Could you do the arm that goes on our micro servo? Users push it on by hand at whatever angle they need, then lock it with a 2 mm screw from above.

The output is the standard 21-tooth spline, 4.8 mm over the crests and 4.3 mm over the roots. It reaches 2.4 mm up from the arm's underside, and the servo's housing is 0.7 mm below. Pushrods are 1 mm wire. Modellers want to set the throw in 2 mm steps from 4.5 to 14.5 mm, on either side of the axis. A jam puts 0.157 N·m on the spline, which is 10.8 N at the farthest pushrod. The whole thing may stand 6.5 mm above that same housing. Two million a year, and it's the part people handle most.

Nylon is tough enough to be pushed on and pulled off, and injection moulding forms the small internal teeth. The socket is 0.06 mm under the spline, so the arm holds before its screw is in. 

Two straight arms, 32 mm over all, carry six 1.0 mm holes each, a size-for-size fit to be tried. They are 1.4 mm thick and taper toward 4 mm tips. The worst section is at the hub's edge, where the arm is 5.1 mm wide. A jam in the outer hole bends it with 10.8 N × 11 mm, about 19 MPa in the plane of the arm. Damp nylon yields near 45.

The hub is 7 mm across and 4.2 mm high, which puts the top 4.9 mm above the housing. The arms sit at its top, clear of the housing. The screw's head sinks into a recess 1.0 mm deep and bears on 0.8 mm of nylon above the spline.

The part in CadQuery (millimetres):

```python
"""Horn. Origin: the middle of the hub's underside."""

from math import cos, radians, sin, tan
import cadquery as cq

DRAFT = 0.5
LEAD_IN = 0.15
SPLINE_PRESS = 0.06
SPLINE_D, SPLINE_ROOT, SPLINE_TEETH, SPLINE_TOP = 4.8, 4.3, 21, 29.8
NECK_R = 0.6
HORN_Z = 27.4
HORN_HEIGHT = 4.2
HORN_SPAN, HUB_D, ARM_THICK, ARM_TIP_D, ARM_ROOT = 32, 7.0, 1.4, 4.0, 5.5
HORN_HOLES, HORN_HOLE_D, HORN_HOLE_R, HORN_HOLE_PITCH = 6, 1.0, 4.5, 2.0
HORN_BORE, HORN_RECESS_D, HORN_RECESS = 2.4, 4.7, 1.0


def lean(height):
    """How far a drafted wall leans in over this height."""
    return height * tan(radians(DRAFT))


def polar(radius, angle):
    return radius * cos(radians(angle)), radius * sin(radians(angle))


def spline_outline(undersize=0.0, turn=0):
    """The 21-tooth serration, with flat crests and roots."""
    step, crest, root = 360 / SPLINE_TEETH, (SPLINE_D - undersize) / 2, (SPLINE_ROOT - undersize) / 2
    tooth = ((root, -0.4), (crest, -0.12), (crest, 0.12), (root, 0.4))
    points = [polar(radius, turn + (k + share) * step) for k in range(SPLINE_TEETH) for radius, share in tooth]
    return cq.Workplane("XY").polyline(points).close()


tip_x, hub = (HORN_SPAN - ARM_TIP_D) / 2, HORN_HEIGHT - ARM_THICK
arms = (
    cq.Workplane("XY", origin=(0, 0, hub))
    .moveTo(0, ARM_ROOT / 2)
    .lineTo(tip_x, ARM_TIP_D / 2)
    .threePointArc((HORN_SPAN / 2, 0), (tip_x, -ARM_TIP_D / 2))
    .lineTo(0, -ARM_ROOT / 2)
    .lineTo(-tip_x, -ARM_TIP_D / 2)
    .threePointArc((-HORN_SPAN / 2, 0), (-tip_x, ARM_TIP_D / 2))
    .close()
    .extrude(ARM_THICK)
)
horn = (
    arms.union(cq.Workplane("XY", origin=(0, 0, hub)).circle(HUB_D / 2).extrude(ARM_THICK))
    .edges("|Z")
    .filter(lambda e: abs(e.Center().x) < HUB_D / 2 - 0.1)
    .fillet(NECK_R)
    .faces(">Z")
    .edges()
    .fillet(LEAD_IN)
    .union(cq.Workplane(obj=cq.Solid.makeCone(HUB_D / 2 - lean(hub), HUB_D / 2, hub)))
    .faces("<Z")
    .edges()
    .fillet(LEAD_IN)
)

# Socket for the 4.8 mm, 21-tooth spline, and the seat of a horn screw
horn = (
    horn.cut(spline_outline(SPLINE_PRESS, 180).extrude(SPLINE_TOP - HORN_Z))
    .cut(cq.Workplane(obj=cq.Solid.makeCone(SPLINE_D / 2 + LEAD_IN, SPLINE_ROOT / 2 - LEAD_IN, 4 * LEAD_IN)))
    .faces(">Z")
    .workplane(origin=(0, 0, HORN_HEIGHT))
    .cboreHole(HORN_BORE, HORN_RECESS_D, HORN_RECESS)
)

# Holes for the pushrods
horn = (
    horn.faces(">Z")
    .workplane(origin=(0, 0, HORN_HEIGHT))
    .pushPoints([(side * (HORN_HOLE_R + k * HORN_HOLE_PITCH), 0) for side in (-1, 1) for k in range(HORN_HOLES)])
    .hole(HORN_HOLE_D)
)

result = horn
```
